A table-top arm trainer is held to a smooth, painted board by vacuum. This part makes the seal. Heights are from the board, positions from the cup's centre.

- Above it lies a flat steel disc, 120 mm across with a 76 mm bore, its underside at 6 mm.
- Four M4 screws at (±35, ±35) end level with that underside.
- Air is drawn through a fitting in the disc at (0, 47), at 60 kPa below the room's pressure.
- It must hold 220 N sideways, 40 N·m of tipping forward (toward -y), 20 N·m of tipping to the side and 15 N·m of twist.
- Two rubber feet of the trainer also stand on the board, at (±34, -102).
- The trainer's own weight must start the seal.
- Under load the trainer may not rock or creep.
- Screw heads hang down to 7 mm above the board from 63 mm outward. The housing allows 160 mm across.
- Dry rooms, up to 40 °C; 1,500 a year.

Twist sets the diameter; tipping and the side force leave more to spare. A lip 147 mm across seals on 142 mm, and 60 kPa then pulls with 950 N. The disc's open bore leaves about 680 N of that to hold the trainer. About the front feet this resists 680 × 0.102 = 69 N·m, against 40 asked; to the side, about the outer pads, 680 × 0.053 = 36 N·m, against 20. A friction of 0.3 holds 285 N sideways; the twist needs more than 0.4, to be tested.

The cup is NBR, pressed in a mould that parts at the lip, and bonded to the steel disc. The lip stands 0.6 mm lower than the rest, so the trainer's weight closes it before the pump starts. Vacuum then draws 19 pads onto the board. The twelve under the steel carry the load and stop the rocking that a hollow cup would allow. The pads taper from 12 to 10 mm for the mould.

The web over the hollow is 3 mm thick. Outside, the cup slopes down from the disc to the thin lip and passes under the screw heads. Shallow 7 mm recesses give the M4 screws' ends some room, and a 5.5 mm hole lets the air out.

CAD program (FreeCAD, mm):

```python
"""Suction cup."""

import math
import FreeCAD as App
import Part
from FreeCAD import Vector

BASE_Z = 10
CUP_D = 147
CUP_DISC_D = 120
CUP_DISC_T = 4
CUP_H, CUP_LIP = BASE_Z - CUP_DISC_T, 0.6  # the lip is moulded lower than the pads, so that the unit's weight seals it
CUP_SCREWS = [(sx * 35, sy * 35) for sy in (-1, 1) for sx in (-1, 1)]  # from the cup's middle
CUP_PORT = (0, 47)
AXIS = [(0, 0)]


def polar(radius, *angles):
    return [(radius * math.cos(math.radians(a)), radius * math.sin(math.radians(a))) for a in angles]


def half_section(outer):
    """The face between the z axis and the outside of a turned piece, given as (diameter, z) or (diameter, z, radius), with z rising."""
    bottom, top = Vector(0, 0, outer[0][1]), Vector(0, 0, outer[-1][1])
    points = [bottom] + [Vector(p[0] / 2, 0, p[1]) for p in outer] + [top]
    edges = []
    last = bottom
    for corner, before, at, after in zip(outer, points, points[1:], points[2:]):
        if len(corner) > 2:
            radius = corner[2]
            back, on = (before - at).normalize(), (after - at).normalize()
            half = back.getAngle(on) / 2
            leg = radius / math.tan(half)
            start, end = at + back * leg, at + on * leg
            middle = at + (back + on).normalize() * (radius / math.sin(half) - radius)
            edges.append(Part.LineSegment(last, start).toShape())
            edges.append(Part.Arc(start, middle, end).toShape())
            last = end
        else:
            edges.append(Part.LineSegment(last, at).toShape())
            last = at
    edges.append(Part.LineSegment(last, top).toShape())
    edges.append(Part.LineSegment(top, bottom).toShape())
    return Part.Face(Part.Wire(edges))


def turned(outer):
    solid = half_section(outer).revolve(Vector(0, 0, 0), Vector(0, 0, 1), 360)
    if solid.Volume < 0:
        solid.reverse()
    return solid


def rods(places, d, z0, z1, end_d=None):
    """Cylinders or cones along z: d at z0, end_d at z1."""
    height, direction = abs(z1 - z0), Vector(0, 0, z1 - z0)
    if end_d is None:
        return [Part.makeCylinder(d / 2, height, Vector(x, y, z0), direction) for x, y in places]
    return [Part.makeCone(d / 2, end_d / 2, height, Vector(x, y, z0), direction) for x, y in places]


cup = turned([(CUP_D, -CUP_LIP), (CUP_D, 0.8), (CUP_DISC_D + 6, CUP_H - 1, 6), (CUP_DISC_D, CUP_H)])
cup = cup.cut(turned([(CUP_D - 5, -CUP_LIP), (CUP_DISC_D + 2, 3, 4)]))
cup = cup.multiFuse(rods(AXIS + polar(27, *range(0, 360, 60)) + polar(50, *range(15, 360, 30)), 12, 3, 0, end_d=10))  # pads that the vacuum draws onto the desk
cup = cup.removeSplitter()
for hole in rods(CUP_SCREWS, 7, CUP_H, CUP_H - 1.5) + rods([CUP_PORT], 5.5, 0, CUP_H):
    cup = cup.cut(hole)

result = cup
Part.show(result)
```
